Design the outer face of a foamed refrigerator door, hinged on the right; 6,000 are needed a year. The door is 704 mm high and 48 mm thick, and its neighbours follow at 617 mm pitch. A plastic inner panel, 602 mm wide, closes the rear, and plastic caps close top and bottom. A moulded grip sits 84 mm left of the middle: its frame is 330 mm wide, covers the top and sides of a finger pocket and ends 661 mm above the door's lower edge. The grip has a roof and cheeks, 314 mm across outside, but no back. The cheeks end on a plane that starts at the door's face 560 mm up and leans inward by 17°, and barbs on the roof catch behind the skin 658 mm up. Hands, trolleys and wet cloths touch the door all day.

Daily wiping asks for stainless, and no food touches the face, so 430 at 0.8 mm is enough and costs less than 304. The skin is laser-cut and folded from one sheet.

At 606 mm wide it leaves 11 mm between doors. The upright front edges have a 14 mm inside radius, which is kind to hands and trolleys. At the rear, 16 mm returns hold the inner panel while the foam is poured.

The grip lacks a back, so the skin supplies it. A flap 312 mm wide and 97 mm long stays attached at 560 mm and folds inward by 17°, reaching 28 mm deep at its tip. This saves a separate pocket piece and leaves about 16 mm of foam behind it. The opening is 315 mm wide, so the grip's cheeks pass through and its frame hides the cut edges.

The part in CadQuery (millimetres):

```python
"""Right door skin."""

from math import cos, radians, sin, tan
import cadquery as cq

THIN = 0.8
LAP = 16
DOOR_W, DOOR_H, DOOR_T, DOOR_R = 606, 704, 48, 14
GRIP_X, GRIP_Z, FLAP_W, FLAP_L, FLAP_ANGLE = 84, 560, 312, 97, 17
POCKET_H = FLAP_L + 1
LOW = (True, True, False)

FLAP_TIP = (FLAP_L * sin(radians(FLAP_ANGLE)), FLAP_L * cos(radians(FLAP_ANGLE)))

pocket = -GRIP_X

inside = (
    cq.Workplane("XY", origin=(0, THIN, 0))
    .box(DOOR_W - 2 * THIN, DOOR_T - 2 * THIN, DOOR_H, centered=(True, False, False))
    .edges("|Z and <Y").fillet(DOOR_R)
    .edges("|Z and >Y").fillet(THIN)
)
opening = (
    cq.Workplane("XY", origin=(0, DOOR_T, 0))
    .box(DOOR_W - 2 * LAP, 4 * THIN, DOOR_H, centered=LOW)
)
skin = (
    cq.Workplane("XY")
    .box(DOOR_W, DOOR_T, DOOR_H, centered=(True, False, False))
    .edges("|Z and <Y").fillet(DOOR_R + THIN)
    .edges("|Z and >Y").fillet(2 * THIN)
    .cut(inside)
    .cut(opening)
)

skin = skin.cut(
    cq.Workplane("XY", origin=(pocket, 0, GRIP_Z - 3))
    .box(FLAP_W + 3, 10, POCKET_H + 3, centered=LOW)
)

# leans in, as the floor of the pocket
lean = radians(FLAP_ANGLE)
bend = (THIN, GRIP_Z - THIN * tan(lean / 2))
flap = (
    cq.Workplane("YZ", origin=(pocket - FLAP_W / 2, 0, 0))
    .polyline([
        (FLAP_TIP[0], GRIP_Z + FLAP_TIP[1]),
        (0, GRIP_Z),
        (0, GRIP_Z - 10),
        (THIN, GRIP_Z - 10),
        bend,
        (FLAP_TIP[0] + THIN * cos(lean), GRIP_Z + FLAP_TIP[1] - THIN * sin(lean)),
    ])
    .close()
    .extrude(FLAP_W)
)
flap = flap.edges("|X").edges(cq.selectors.NearestToPointSelector((pocket, 0, GRIP_Z))).fillet(2 * THIN)
flap = flap.edges("|X").edges(cq.selectors.NearestToPointSelector((pocket, *bend))).fillet(THIN)

result = skin.union(flap)
```
